Squat rack columns, 10,000 a year, are 45 mm square steel tubes whose tops are cut at 45 degrees, falling toward the lifter, and each needs a welded-on fork for barbell shafts of 25 to 32 mm. From the middle of that sloping face, the shaft's axis should settle about 30 mm toward the lifter and no more than 5 mm up or down, because a safety hook closes over it there; the hook swings 32 mm to one side of the centre plane. The lifter walks the bar in against a stop that should reach at least 150 mm up, with a push of up to 125 N, and the fork carries 1,472 N.

One strip can form stop, seat and lip, so the fork is blanked from 5 mm S355, 50 mm wide, pressed to shape and powder coated after welding. The width leaves 7 mm to the hook.

A 45 degree slope lies on the column's top and meets a 30 degree slope in a vee. Every shaft touches both slopes, so all sizes settle about 30 mm out. The lip ends 17 mm up, and the bar lifts about 30 mm to clear it. The stop reaches 182 mm.

The short slope takes 0.73 of the weight, 1,077 N. With a 32 mm shaft it acts about 20 mm beyond the column's edge: 1,077 × 20 / 208 = about 104 MPa in the plain strip. A push at the stop's top gives 125 × 160 / 208 = 96 MPa.

A bead 20 mm wide and 3 mm high stiffens the whole length. No wall leans inward, so the press tool draws straight out.

CAD program (FreeCAD, mm):

```python
"""Cradle."""

import FreeCAD as App
import Part
from FreeCAD import Vector
from math import radians, sin, tan

CRADLE_W, CRADLE_CORNER, CRADLE_T = 50, 8, 5  # thickness
BACK_Y, BACK_TOP, VEE_Y, LIP_Y, LIP_TOP, LIP_ANGLE = -38, 182, 26, 57, 17, 30
CRADLE_R = 13  # outside of the bends
BEAD_W, BEAD_H = 20, 3


def cradle_corners():
    """Backstop, long slope, short slope and lip; the vee takes barbell shafts of 25 to 32."""
    knee = (LIP_Y - VEE_Y) * tan(radians(LIP_ANGLE)) - VEE_Y
    return [(BACK_Y, BACK_TOP), (BACK_Y, -BACK_Y), (VEE_Y, -VEE_Y), (LIP_Y, knee), (LIP_Y, LIP_TOP)]


def rounded_polyline(corners, radii):
    """Draw on from the first corner to the last, rounding each corner between them."""
    edges = []
    last = corners[0]
    for before, corner, after, radius in zip(corners, corners[1:], corners[2:], radii):
        back = (before - corner).normalize()
        ahead = (after - corner).normalize()
        half_angle = back.getAngle(ahead) / 2
        start = corner + back * (radius / tan(half_angle))
        middle = corner + (back + ahead).normalize() * (radius / sin(half_angle) - radius)
        end = corner + ahead * (radius / tan(half_angle))
        edges.append(Part.LineSegment(last, start).toShape())
        edges.append(Part.Arc(start, middle, end).toShape())
        last = end
    edges.append(Part.LineSegment(last, corners[-1]).toShape())
    return edges


def bead_side(width, offset):
    """Corners and radii of one face of the strip, offset from the middle of its thickness."""
    shift = offset * tan(radians(45 / 2))  # the bead has 45 degree flanks
    half = [
        (BEAD_W / 2 - BEAD_H + shift, BEAD_H + offset),
        (BEAD_W / 2 + shift, offset),
        (width / 2, offset),
    ]
    crest, foot = 1.5 * BEAD_H + offset, 1.5 * BEAD_H - offset
    return [(-x, y) for x, y in reversed(half)] + half, [foot, crest, crest, foot]


def beaded_strip(corners, width):
    top, top_radii = bead_side(width, CRADLE_T / 2)
    bottom, bottom_radii = bead_side(width, -CRADLE_T / 2)
    bottom = bottom[::-1]

    path = [Vector(0, y, z) for y, z in corners]
    path = Part.Wire(rounded_polyline(path, [CRADLE_R] * (len(corners) - 2)))

    y, z = corners[0]
    origin = Vector(0, y + CRADLE_T / 2, z)
    top = [origin + Vector(px, py, 0) for px, py in top]
    bottom = [origin + Vector(px, py, 0) for px, py in bottom]
    profile = Part.Wire(
        rounded_polyline(top, top_radii)
        + [Part.LineSegment(top[-1], bottom[0]).toShape()]
        + rounded_polyline(bottom, bottom_radii)
        + [Part.LineSegment(bottom[-1], top[0]).toShape()]
    )
    return path.makePipeShell([profile], True, False)


def at_end_corner(vertex):
    at_side = abs(abs(vertex.X) - CRADLE_W / 2) < 1e-3
    at_end = min(abs(vertex.Z - BACK_TOP), abs(vertex.Z - LIP_TOP)) < 1e-3
    return at_side and at_end


strip = beaded_strip(cradle_corners(), CRADLE_W)
corner_edges = [e for e in strip.Edges if all(at_end_corner(v) for v in e.Vertexes)]
cradle = strip.makeFillet(CRADLE_CORNER, corner_edges)

result = cradle
Part.show(result)
```
